This is the top half of a toy quadcopter's body and arms; 50,000 are needed a year. Take the centre of the rotor square as origin, y toward the tail and heights from the ground. The shell meets the lower half at 134 mm, where ten 2 mm tapping screws come up at (±102.4, ±97.1), (±49, 0), (±15, -55) and (±33, 59). Rotor axes stand at (±130, ±130). Each pod takes a 46 mm wide gear frame from below, with screws at radius 21 mm, ±112° from outboard, and a guard from outside through a mouth 9.2 mm high and 60° to each side of the arm. From above it takes a motor cap, 37 mm round with a 22 mm wide hump reaching 33 mm inboard. Allow for a lift of 2.7 N at each rotor. A window and a canopy cover the crown, held by screws from inside at y = -51, -10, 24 and 46. A battery door latches behind the tail's rim, 136.4 mm up. A 5 mm lamp lies in the seam at the nose, facing forward, with the back of its flange at y = -65.5. The aircraft gets knocked outdoors.

Four pods, the arms and the fuselage top are one ABS moulding, which avoids arm joints and their screws. With the lower half it forms closed boxes. An arm 27 mm wide and 24 mm high sees only about 0.2 MPa from lift, so the 1.1 mm wall is governed by filling and handling.

The mould opens vertically at the seam. Outer faces therefore lean in, and every mouth, notch and pilot hole is cored from below. One gate stands on the crown, where the canopy hides its mark. From there alone the plastic would run about 220 mm to the far side of a pod. That is 200 times the thickness, and ABS this thin fills reliably to about 150 times. A hot runner therefore feeds a further gate on each arm, 50 mm inboard of the rotor's axis. The spikes leave no level place for it on the arm's top, so it stands on the ledge beside the arm, at (±84.5, ±103), where its small round mark shows. That leaves about 130 mm to run, round the cap's opening, or 120 times the thickness. The arms' gates have valves, which open once the plastic from the crown has passed them, after about 150 mm or 135 times the thickness. If they opened at once, the streams would meet in a weld across the arm's root, where a knock bends it most.

Screw bosses are 4 mm across with 1.6 mm pilots. Two more in each pod, tied to the drum by ribs, take the drive's screws. Sunken wells in the crown receive the window's and canopy's bosses, so no screw shows. The spikes on the arms are styling; the two larger ones are hollow to avoid thick plastic.

The part in CadQuery (millimetres):

```python
"""Upper shell."""

import math
import cadquery as cq

ROTOR_SPACING = 260
ARM_ANGLE = 50
SEAM = 134  # height at which the shells meet
WALL = 1.1
GAP = 0.2  # between mouldings
DRAFT = 1
CORE_DRAFT = 0.6  # ribs, bosses and bores
PILOT, CLEARANCE, BOSS, WELL = 1.6, 2.3, 4.0, 4.4  # diameters for tapping screws of 2 mm
BODY_CENTRE, NOSE, BODY_HALF, TAIL_REACH, DOME_HEIGHT = 10, 79, 46, 76, 49  # semi-axes about y = BODY_CENTRE
DOME_LEVELS = [0, 0.2, 0.4, 0.6, 0.75, 0.87, 0.95, 0.99]
NOSE_FULLNESS, SIDE_FULLNESS, TAIL_FULLNESS = 2.2, 2.4, 2
TAIL, TAIL_LEAN = 70, 9  # the flat tail, and how it leans above the seam
WINDOW, WINDOW_TIP = [(20.7, -40.5), (9.3, -8), (4, -3)], -57.5
WINDOW_WALL = 1.2
WINDOW_OPENING = [(5, -46), (14, -41), (7, -16)]
WINDOW_SCREWS = [(-51, 156), (-10, 172)]  # y and foot of the bosses
TRIANGLE, TRIANGLE_DEPTH = [(23.6, -34), (27.8, 1.8), (14.8, -5.5)], 0.8
CANOPY_SCREWS = [(24, 174), (46, 168.5)]  # y and foot of the bosses
LAMP_SEAT, BROW_TIP, BROW_ROOT = -65.5, (-71.5, 4.6), (-63.5, 6.4)  # the nose lamp's flange; y and radius of its hood
VISOR_Y, VISOR_HALF, VISOR_REACH, VISOR_HEIGHT = -65, 17, 6, 10  # the hood's wings run down to the seam
EYE_X, EYE_R, EYE_RISE = 21, 2.7, 2
BLISTER, BLISTER_HALF, BLISTER_HEIGHT, BLISTER_SLOT = 63, 16, 7, 10
ARM_ROWS = [(-12, 12.5, 12.5, 144, 148.5), (-53, 13.5, 13.7, 144.5, 150.5), (-75, 15.5, 16.5, 146, 152.5), (-96, 17, 21.5, 147.5, 154.5)]
FLANK_ROWS = [((71.5, 32), (35, 61.5), 148.5, 156), ((62, 17), (17, 43), 149, 157), ((58, 0), (12, 0), 149, 157.5)]  # outer and inner edge in plan
SHOULDER, ROOT_BLEND = 7.5, 3.5
FIN = [(-8, 21), (-30, 22.5), (-53, 22), (-61, 18.7), (-88, 16)]
FIN_ROOM = [(-8, 19.8), (-30, 21.3), (-52.8, 20.8), (-60.8, 17.5), (-84, 15.2)]
FIN_TOP = 142.5  # the level ledges beside each arm; the one toward nose or tail takes the arm's gate, at x = -50 and 17.5 from the arm's middle
SPIKES = [([(-66, 2.5), (-107, 13), (-107, 13 - WALL), (-93.5, 4.5)], 150.5, [(-89, 4.4), (-91, 5.2), (-91, 5.2 - WALL), (-90.6, 3.8)], 162),
          ([(-37, 3), (-88, 9), (-78, 3)], 148, [(-57, 3.6), (-59.5, 4.2), (-59.3, 3)], 156),
          ([(-24, 10), (-34, 8), (-45, 2.5)], 146.5, [(-26, 4.5), (-31, 4), (-32.5, 2.5)], 154.5)]
SPIKE_ROOMS = [([(-69, 1.2), (-91.8, 7)], 149, [(-88.6, 3), (-89.4, 3.2)], 160), ([(-39, 1.5), (-76, 5)], 146.5, [(-57.2, 2), (-58.8, 2.2)], 154.2)]
DRUM_R = 25
DRUM_TOP = 151.5
TOWER_R = 18.6
CAP_SKIRT = 149.5
HUMP_SKIRT = 141
HUMP_HALF = 11
HUMP_CENTRE = -21.8
POD_SCREW_R, POD_SCREW_ANGLES = 21, [48, -48, 112, -112]  # two into the guard, two into the upper shell
POD_SCREWS = [(POD_SCREW_R * math.cos(math.radians(a)), POD_SCREW_R * math.sin(math.radians(a))) for a in POD_SCREW_ANGLES]
TONGUE_TOP = 143
MOUTH_ANGLE = 60
ARM_SCREW = -43
BODY_SCREWS = [(49, 0), (15, -55), (33, 59)]
PACK_FOOT = 113.5
BAY = (37, 90, 22)  # inside width, length and height of the battery bay, whose roof sets the height of the door's lintel
ROOF = PACK_FOOT + BAY[2]
DOOR_HALF = 19
LINTEL = ROOF + 0.9
CORNERS = [(1, 1), (-1, 1), (-1, -1), (1, -1)]
heading = lambda sx, sy, angle: math.degrees(math.atan2(sy * math.sin(math.radians(angle)), sx * math.cos(math.radians(angle))))
ARMS = [cq.Location((sx * ROTOR_SPACING / 2, sy * ROTOR_SPACING / 2, 0), (0, 0, 1), heading(sx, sy, ARM_ANGLE)) for sx, sy in CORNERS]


def tan(degrees):
    return math.tan(math.radians(degrees))


def spot(place, x, y=0, z=0):
    """A point of a placed piece, in the product's frame."""
    return cq.Vector(*(place * cq.Location((x, y, z))).toTuple()[0])


def about_x(half):
    """A whole outline from its half at +y."""
    return half + [(x, -y) for x, y in reversed(half) if y]


def about_y(half):
    """A whole outline from its half at +x."""
    return half + [(-x, y) for x, y in reversed(half) if x]


def oblong(x0, x1, y0, y1):
    return [(x0, y0), (x1, y0), (x1, y1), (x0, y1)]


def sector(angle, inner, outer):
    """An outline whose sides are radii at the angle to each side of +x."""
    c, s = math.cos(math.radians(angle)), math.sin(math.radians(angle))
    return about_x([(outer * 1.2, 0), (outer * c, outer * s), (inner * c, inner * s)])


def outline(points, z, inset=0):
    """The corners of a polygon at height z, drawn in by inset."""
    p = [cq.Vector(x, y, z) for x, y in points]
    up = cq.Vector(0, 0, sum(a.cross(b).z for a, b in zip(p, p[1:] + p[:1]))).normalized()
    inward = [up.cross(b - a).normalized() for a, b in zip(p, p[1:] + p[:1])]
    return [c + (m + n) * (inset / (1 + m.dot(n))) for c, m, n in zip(p, inward[-1:] + inward, inward)]


def faceted(first, second):
    """A solid of flat faces between two polygons."""
    facets = []
    for a, b, c, d in zip(first, first[1:] + first[:1], second[1:] + second[:1], second):
        if abs((b - a).cross(c - a).normalized().dot(d - a)) < 1e-8:
            facets.append((a, b, c, d))
        else:
            facets += [(a, b, c), (a, c, d)] if (c - a).Length < (d - b).Length else [(a, b, d), (b, c, d)]
    faces = [cq.Face.makeFromWires(cq.Wire.makePolygon(list(facet), close=True)) for facet in [first, second, *facets]]
    return cq.Solid.makeSolid(cq.Shell.makeShell(faces))


def slab(points, root, tip, draft=DRAFT, inset=0):
    """An outline extruded from z = root, narrowing toward z = tip."""
    return faceted(outline(points, root, inset), outline(points, tip, inset + abs(tip - root) * tan(draft)))


def peg(d, root, tip, at=(0, 0), draft=CORE_DRAFT):
    """A round boss or core pin, d across at z = tip and thicker toward z = root."""
    length = abs(tip - root)
    return cq.Solid.makeCone(d / 2 + length * tan(draft), d / 2, length, cq.Vector(*at, root), cq.Vector(0, 0, tip - root))


def turned(profile, at=(0, 0)):
    """A profile of (radius, z) revolved about an upright axis."""
    return cq.Workplane("XZ").polyline(profile).close().revolve(360, (0, 0, 0), (0, 1, 0)).translate((*at, 0)).val()


def pilot(mouth, floor, at=(0, 0), d=PILOT):
    """The cored hole for a tapping screw, with its lead-in."""
    way = math.copysign(1, floor - mouth)
    return turned([(0, mouth - way), (1.05, mouth - way), (1.05, mouth), (d / 2, mouth + 0.3 * way), (d / 2, floor), (0, floor)], at)


def counterbore(mouth, seat, end, at=(0, 0)):
    """A well for a screw's head or a boss, and the screw's hole through its floor."""
    return turned([(0, mouth), (WELL / 2 + abs(seat - mouth) * tan(CORE_DRAFT), mouth), (WELL / 2, seat), (CLEARANCE / 2, seat), (CLEARANCE / 2, end), (0, end)], at)


def plan(z, nose, half, tail, centre=BODY_CENTRE, front=2.6, rear=4):
    """A level section of the fuselage: a superellipse, fuller at the tail."""
    points = []
    for k in range(24):
        x, y = math.sin(k * math.pi / 12), math.cos(k * math.pi / 12)
        n = rear if y > 0 else front
        r = (abs(x) ** n + abs(y) ** n) ** (-1 / n)
        points.append(cq.Vector(half * r * x, centre + (tail if y > 0 else nose) * r * y, z))
    edge = cq.Edge.makeSpline(points + points[:1], tangents=[cq.Vector(points[1].x, 0, 0)] * 2, parameters=list(range(25)), scale=False)
    return cq.Wire.assembleEdges([edge])


def shrink(level, fullness):
    return (1 - level**fullness) ** (1 / fullness) - 0.025 * level * (1 - level)


def dome(depth=0):
    """The fuselage above the seam, or the solid that lies depth under its skin."""
    body = cq.Solid.makeLoft([plan(SEAM + (DOME_HEIGHT - depth) * h - (depth != 0 and h == 0), (NOSE - depth) * shrink(h, NOSE_FULLNESS), (BODY_HALF - depth) * shrink(h, SIDE_FULLNESS),
                                   (TAIL_REACH - depth) * shrink(h, TAIL_FULLNESS)) for h in DOME_LEVELS])
    tail = cq.Plane((0, TAIL - depth, SEAM), xDir=(1, 0, 0), normal=(0, 1, tan(TAIL_LEAN)))
    return body.cut(cq.Workplane(tail).rect(300, 300).extrude(50).val())


def rib(p):
    """A closed section through eight points, its sides carried on below the base."""
    p = [p[0] + (p[0] - p[1]) * 0.2, *p[1:-1], p[-1] + (p[-1] - p[-2]) * 0.2]
    return cq.Wire.assembleEdges([
        cq.Edge.makeLine(p[0], p[1]),
        cq.Edge.makeBezier(p[1:4]),
        cq.Edge.makeLine(p[3], p[4]),
        cq.Edge.makeBezier(p[4:7]),
        cq.Edge.makeLine(p[6], p[7]),
        cq.Edge.makeLine(p[7], p[0]),
    ])


def faired(sections):
    """A smooth solid through sections of eight points: side, shoulder, crown, shoulder, side, on a flat base."""
    rails = []
    for p in zip(*sections):
        chords = [b - a for a, b in zip(p, p[1:])]
        ways = [(a.normalized() * b.Length + b.normalized() * a.Length).normalized() for a, b in zip(chords[:1] + chords, chords + chords[-1:])]
        rails.append([[a, a + m * (c.Length / 3), a + c - n * (c.Length / 3), a + c] for a, c, m, n in zip(p, chords, ways, ways[1:])])
    bays = []
    for spans in zip(*rails):
        ribs = []
        for t in [k / 6 for k in range(7)]:
            u = 1 - t
            ribs.append(rib([a * u**3 + b * (3 * t * u**2) + c * (3 * t**2 * u) + d * t**3 for a, b, c, d in spans]))
        bays.append(cq.Solid.makeLoft(ribs))
    base = cq.Workplane("XY", origin=(0, 0, sections[0][0].z)).rect(400, 400).extrude(-20).val()
    return bays[0].fuse(*bays[1:], tol=1e-4).cut(base)


def wing(depth=0):
    """A front arm, the flank and a rear arm in one sweep, above the seam."""
    rear = [(spot(ARMS[0], x, -outer), spot(ARMS[0], x, inner), *heights) for x, outer, inner, *heights in ARM_ROWS]
    rear += [(cq.Vector(*outer, 0), cq.Vector(*inner, 0), *heights) for outer, inner, *heights in FLANK_ROWS]
    front = [(cq.Vector(a.x, -a.y, 0), cq.Vector(b.x, -b.y, 0), *heights) for a, b, *heights in rear[-2::-1]]
    sections = []
    for outer, inner, crease, top in rear + front:
        lean = (crease - SEAM) * tan(2)
        a, b = cq.Vector(lean + depth, crease - 0.25 * depth, 0), cq.Vector(SHOULDER + 0.2 * depth, top - depth, 0)
        half = [cq.Vector(depth, SEAM - (depth != 0), 0), a, (a + b) * 0.5 + cq.Vector(a.y - b.y, b.x - a.x, 0) * 0.24, b]
        way = (inner - outer).normalized()
        p = [outer + way * q.x + cq.Vector(0, 0, q.y) for q in half] + [inner - way * q.x + cq.Vector(0, 0, q.y) for q in half[::-1]]
        sections.append(p)
    return faired(sections)


def fore_and_aft(shape):
    return [shape, shape.mirror("XZ")]


def spike(foot, low, top, high):
    return faceted(outline(about_x(foot), low), outline(about_x(top), high))


def drum(depth=0):
    body = peg(2 * (DRUM_R - depth - 0.3), SEAM - (depth != 0), DRUM_TOP - depth, draft=DRAFT)
    return cq.Workplane(obj=body).edges(">Z").fillet(2 - depth).val()


def blister(depth=0):
    root = SEAM - (depth != 0)
    profile = cq.Sketch().rect(14 - 2 * depth, 2 * (BLISTER_HALF - depth)).vertices().fillet(5 - depth)
    return cq.Workplane("XY", origin=(BLISTER - 7, 0, root)).placeSketch(profile).extrude(SEAM + BLISTER_HEIGHT - depth - root, taper=12).val()


def brow():
    (tip, tip_r), (root, root_r) = BROW_TIP, BROW_ROOT
    profile = cq.Workplane("XY", origin=(0, 0, SEAM)).polyline([(0, tip), (tip_r, tip), (root_r, root), (0, root)]).close()
    return profile.revolve(180, (0, 0, 0), (0, -1, 0)).val()


def visor():
    """The wings that blend the lamp's hood into the nose."""
    return cq.Solid.makeLoft([plan(SEAM + VISOR_HEIGHT * h, VISOR_REACH * shrink(h, 2), VISOR_HALF * shrink(h, 3), 2 * shrink(h, 2), VISOR_Y, 1.7, 2) for h in DOME_LEVELS])


def seam_openings():
    """Notches in the rim: the seat of the 5 mm nose lamp, the two eyes and the flank vents."""
    along_y = lambda r, x, y, z, length: cq.Workplane(cq.Plane((x, y, z), xDir=(0, 0, -1), normal=(0, 1, 0))).circle(r).extrude(length).val()
    cuts = [along_y(2.55, 0, BROW_TIP[0] - 1, SEAM, 12), along_y(3, 0, LAMP_SEAT - 1.1, SEAM, 1.2)]
    for s in (1, -1):
        cuts += [along_y(EYE_R, s * EYE_X, -70, SEAM + EYE_RISE, 12), slab(oblong(s * (BLISTER - 4), s * (BLISTER + 2), -BLISTER_SLOT, BLISTER_SLOT), SEAM - 1, SEAM + 1.2)]
        cuts.append(slab(oblong(s * EYE_X - EYE_R, s * EYE_X + EYE_R, -70, -58), SEAM - 1, SEAM + EYE_RISE, 0))
    return cuts


def shell_screws():
    return [spot(arm, ARM_SCREW).toTuple()[:2] for arm in ARMS] + [(s * x, y) for x, y in BODY_SCREWS for s in (1, -1)]


def hull(depth=0):
    """Fuselage and wings above the seam, blended on the outside where they meet."""
    side = wing(depth)
    body = dome(depth).fuse(side, side.mirror("YZ")).clean()
    if depth:
        return body
    fuselage, wings = [], []
    for face in body.Faces():
        if face.geomType() == "BSPLINE":
            # only the fuselage reaches the top of the dome
            (fuselage if face.BoundingBox().zmax > SEAM + 0.9 * DOME_HEIGHT else wings).extend(face.Edges())
    return body.fillet(ROOT_BLEND, [edge for edge in wings if any(edge.isSame(other) for other in fuselage)])


def upper_body(depth=0):
    """The upper shell's outer shape, or the room that lies depth under its skin."""
    fin = slab(about_x(FIN_ROOM if depth else FIN), SEAM - (depth != 0), FIN_TOP - depth, 2)
    pod = drum(depth).fuse(fin).clean().fuse(*[spike(*size) for size in (SPIKE_ROOMS if depth else SPIKES)]).clean()
    half = [*fore_and_aft(pod.moved(ARMS[0])), blister(depth)]
    return hull(depth).fuse(*half, *[shape.mirror("YZ") for shape in half]).clean()


def column(points, inset=0):
    """An outline in plan, carried down through the dome."""
    return slab(points, SEAM + DOME_HEIGHT + 1, 154, CORE_DRAFT, inset)


def shield(grow):
    """The window's outline, carried down through the dome."""
    sides = about_y(WINDOW)
    return (
        cq.Workplane("XY", origin=(0, 0, SEAM + DOME_HEIGHT + 1))
        .polyline(sides)
        .threePointArc((0, WINDOW_TIP), sides[0])
        .close()
        .offset2D(grow, "intersection")
        .extrude(-30, taper=CORE_DRAFT)
        .val()
    )


def both_sides(points):
    return [points, [(-x, y) for x, y in points]]


def upper_room():
    """The inside of the upper shell, with its bosses and ledges"""
    room = upper_body(WALL)
    room = room.cut(shield(1.6).cut(dome(WINDOW_WALL + 0.1 + WALL)), slab(oblong(-4.4, 4.4, BROW_TIP[0], LAMP_SEAT + 1), SEAM + 18, SEAM - 2, CORE_DRAFT)).clean()
    under = dome(TRIANGLE_DEPTH + WALL + 0.1)
    room = room.cut(*[column(points, -1.2).cut(under) for points in both_sides(TRIANGLE)]).clean()
    bosses = [peg(BOSS, 168, SEAM - 2, at) for at in shell_screws()]
    bosses += [peg(WELL + 2.4, 184, foot - WALL, (0, y)) for y, foot in WINDOW_SCREWS + CANOPY_SCREWS]
    bosses += [peg(BOSS, DRUM_TOP, SEAM - 2, at).moved(arm) for arm in ARMS for at in POD_SCREWS[2:]]
    tie = slab(oblong(POD_SCREW_R, DRUM_R, -0.6, 0.6), DRUM_TOP, SEAM + 1, CORE_DRAFT, -0.1)
    ties = [tie.moved(arm * cq.Location((0, 0, 0), (0, 0, 1), angle)) for arm in ARMS for angle in POD_SCREW_ANGLES[2:]]
    return room.cut(*bosses, *ties).clean()


def upper_recesses():
    """What is sunk into the upper shell from above."""
    under = dome(TRIANGLE_DEPTH)
    cuts = [shield(0.4).cut(dome(WINDOW_WALL + 0.1)), column(about_y(WINDOW_OPENING))] + [column(points).cut(under) for points in both_sides(TRIANGLE)]
    cuts += [counterbore(185, foot, foot - WALL - 0.2, (0, y)) for y, foot in WINDOW_SCREWS + CANOPY_SCREWS]
    return cuts + [cap_opening().moved(arm) for arm in ARMS]


def upper_holes():
    """What is cored into it from below: notches, pilot holes, the doorway's head, and the mouths for the guards' tongues."""
    cuts = seam_openings() + [pilot(SEAM, SEAM + 8, at) for at in shell_screws()] + [pilot(SEAM, SEAM + 9, at).moved(arm) for arm in ARMS for at in POD_SCREWS[2:]]
    cuts.append(slab(oblong(-DOOR_HALF - 0.5, DOOR_HALF + 0.5, TAIL - 3, TAIL + 2), SEAM - 1, LINTEL, CORE_DRAFT))
    cuts.append(slab(oblong(-1.6, 1.6, LAMP_SEAT - 2.5, LAMP_SEAT - 0.2), SEAM - 1, SEAM + 7, CORE_DRAFT))  # cores out the lamp's hood
    return cuts + [slab(sector(MOUTH_ANGLE, 15, 31), SEAM - 1, TONGUE_TOP + GAP, CORE_DRAFT).moved(arm) for arm in ARMS]


def make_upper_shell():
    shell = upper_body().fuse(visor(), brow()).clean()
    shell = shell.cut(upper_room()).clean()
    return shell.cut(*upper_recesses(), *upper_holes()).clean()


def cap_opening():
    hump = (
        cq.Workplane("XY", origin=(HUMP_CENTRE / 2, 0, DRUM_TOP + 5))
        .slot2D(-HUMP_CENTRE + 2 * (HUMP_HALF + 0.3), 2 * (HUMP_HALF + 0.3))
        .extrude(HUMP_SKIRT - 1 - DRUM_TOP - 5, taper=CORE_DRAFT)
    )
    return hump.union(cq.Workplane(obj=peg(2 * (TOWER_R + 0.1), DRUM_TOP + 5, CAP_SKIRT - 1))).val()


result = cq.Workplane(obj=make_upper_shell())
```
